One of three small servo motors on a robot's gear case drives its wheel through this gear. The motor shaft is 19 mm across and 40 mm long from the flange, with a collar at 4 mm, a 6 × 6 × 25 key and an M6 thread in its end. The wheel to be driven has 40 teeth of module 2, on an axis 70 mm away, with its teeth from 48 to 62 mm out from the motor's flange. Another wheel, 84 mm across and with the same 40 teeth of module 2, turns on that same axis at a different speed from 32 to 46 mm and must not be touched in running. Motor and gear go in together through an 80 mm hole, with both wheels already in place. Torque peaks at 10.5 N m and speed at 4,500 rpm, in grease. The yearly number is 400.

The centre distance gives 30 teeth, 64 mm over the tips, which passes the 80 mm hole. They are 14 mm wide, at the far end of a 58 mm long part.

The other wheel reaches to 28 mm from this axis, so teeth along the whole length would run into it. The hub is therefore only 32 mm across and clears it by 12 mm. That still leaves 3.3 mm of wall at the keyway's corners. On the way in, the gear's teeth overlap the other wheel by 4 mm. They slide through its gaps, which match, and on into their own wheel; the wheels are turned by hand to let them in.

The bore is 19 mm right through, so bore and keyway are each cut in one pass. The shaft ends 22 mm inside the gear's far face. A washer over that face and a long M6 screw pull the gear against the shaft's collar. The key bears about 23 MPa at peak torque.

The blank is turned from 16MnCr5, hobbed and broached, then case-hardened and ground.

The model, in build123d:

```python
"""B pinion. z = 0 is the toothed end face, 62 mm out from the motor's flange; +z points to the motor."""

import functools
import math
from collections import namedtuple
from build123d import *

LEFT = (-1, 0, 0)
RIGHT = (1, 0, 0)
FRONT = (0, -1, 0)
BACK = (0, 1, 0)
UP = (0, 0, 1)
CENTRE = [(0, 0)]
Key = namedtuple("Key", "width height length sunk")
Gear = namedtuple("Gear", "module teeth bore key steps rim screw_at seat journal", defaults=(None, None, False))
Servo = namedtuple("Servo", "frame flange pcd m pilot_d shaft_d shaft key end_m stator brake cap_d cap socket_d")


def facing(way, x=0, y=0, z=0):
    return Plane((x, y, z), x_dir={RIGHT: BACK, LEFT: FRONT, BACK: LEFT}.get(way, RIGHT), z_dir=way)


def polar(r, angle):
    return r * math.cos(math.radians(angle)), r * math.sin(math.radians(angle))


def grid(across, high, x=0, y=0):
    return [(x + i * across / 2, y + j * high / 2) for i, j in ((-1, -1), (1, -1), (1, 1), (-1, 1))]


EDGE = 0.3
FLOATING = 0.02
BACKLASH = 0.04  # of a mesh, in modules
SET_M = 4
KEY_6 = Key(6, 6, 25, 3.5)
SMALL = Servo(100, 10, 115, 6, 80, 19, 40, KEY_6, 6, 110, 38, 70, 32, 26)
END_FLOAT = 1.5
WHEEL_SCREW = (5, 10, (3.5, 2.5))
PINIONS = {axis: Gear(2, 30, SMALL.shaft_d, KEY_6, [(64, 14), (32, hub)], 0) for axis, hub in (("R", 74), ("B", 44), ("T", 28))}
CUT = Mode.SUBTRACT


def outline(points):
    """A closed outline; a third number rounds that corner."""
    face = Face(Wire.make_polygon([p[:2] for p in points]))
    for x, y, radius in (p for p in points if len(p) == 3):
        face = face.fillet_2d(radius, [min(face.vertices(), key=lambda v: math.hypot(v.X - x, v.Y - y))])
    return face


def round_body(plane, points):
    return Solid.revolve(Plane(plane.origin, x_dir=plane.x_dir, z_dir=-plane.y_dir) * outline(points), 360, Axis(plane.origin, plane.z_dir))


def turned(plane, points, mode=Mode.ADD):
    """Revolves (radius, height) about the plane's normal."""
    add(round_body(plane, points), mode=mode)


def sleeve(bore, d, start, end, mode=Mode.ADD, plane=Plane.XY):
    turned(plane, [(bore / 2, start), (d / 2, start), (d / 2, end), (bore / 2, end)], mode)


def prism(plane, points, start, end, mode=Mode.ADD):
    extrude(plane.offset(start) * outline(points), end - start, dir=plane.z_dir, mode=mode)


def rods(plane, spots, d, start, end, mode=Mode.ADD):
    with Locations(*[plane.location * Pos(x, y, (start + end) / 2) for x, y in spots]):
        Cylinder(d / 2, end - start, mode=mode)


def keyway_reach(bore, key):
    return bore / 2 - key.sunk + key.height + 0.3


def hub_keyway(bore, key, start, end):
    prism(Plane.XY, grid(keyway_reach(bore, key), key.width, keyway_reach(bore, key) / 2), start, end, CUT)


def half_tooth(module, teeth, radius):
    """Half the angle of a 20 degree involute tooth at that radius."""
    pitch, pressure = module * teeth / 2, math.radians(20)
    roll = math.acos(min(1, pitch * math.cos(pressure) / radius))
    return math.degrees((math.pi - BACKLASH) * module / (4 * pitch) + math.tan(pressure) - pressure - math.tan(roll) + roll)


@functools.cache
def tooth_outline(module, teeth):
    pitch = module * teeth / 2
    root, tip = pitch - 1.25 * module, pitch + module
    base = max(pitch * math.cos(math.radians(20)), root + 0.3 * module)
    flank = [(r, half_tooth(module, teeth, r)) for r in (base, (base + tip) / 2, tip)]
    foot, edges = flank[0][1] + math.degrees(0.1 * module / root), []
    for angle in (360 * k / teeth for k in range(teeth)):
        rising, falling = [polar(r, angle - a) for r, a in flank], [polar(r, angle + a) for r, a in flank[::-1]]
        edges += [Edge.make_line(polar(root, angle - foot), rising[0]), Edge.make_three_point_arc(*rising), Edge.make_line(rising[2], falling[0]), Edge.make_three_point_arc(*falling),
                  Edge.make_line(falling[2], polar(root, angle + foot)), Edge.make_line(polar(root, angle + foot), polar(root, angle + 360 / teeth - foot))]
    return Face(Wire(edges))


def toothed(module, teeth, start, end):
    extrude(Pos(0, 0, start) * tooth_outline(module, teeth), end - start, dir=UP)


def gear_length(gear, steps=None):
    return sum(length for _, length in gear.steps[:steps])


def gear_blank(gear):
    for k, (d, _) in enumerate(gear.steps):
        if k == gear.rim:
            toothed(gear.module, gear.teeth, gear_length(gear, k), gear_length(gear, k + 1))
        else:
            sleeve(0, d, gear_length(gear, k), gear_length(gear, k + 1))


def gear_bore(gear):
    r, top = gear.bore / 2, gear_length(gear)
    mouth = (gear.seat.d + FLOATING) / 2 if gear.seat else r
    step = [(radius, top - gear.seat.width - END_FLOAT) for radius in (mouth, r)] if gear.seat else []
    return [(mouth + EDGE, top), (mouth, top - EDGE), *step, (r, EDGE), (r + EDGE, 0)]


def hub_thread(gear):
    return WHEEL_SCREW[0] if gear.journal else SET_M


gear = PINIONS["B"]

with BuildPart() as wheel:
    gear_blank(gear)
    turned(Plane.XY, [(0, 0), (0, gear_length(gear)), *gear_bore(gear)], CUT)
    if gear.key:
        hub_keyway(gear.bore, gear.key, 0, gear_length(gear))
    if gear.screw_at:
        rods(facing(BACK, z=gear.screw_at), CENTRE, hub_thread(gear), 0, gear.module * gear.teeth, CUT)

result = wheel.part
```
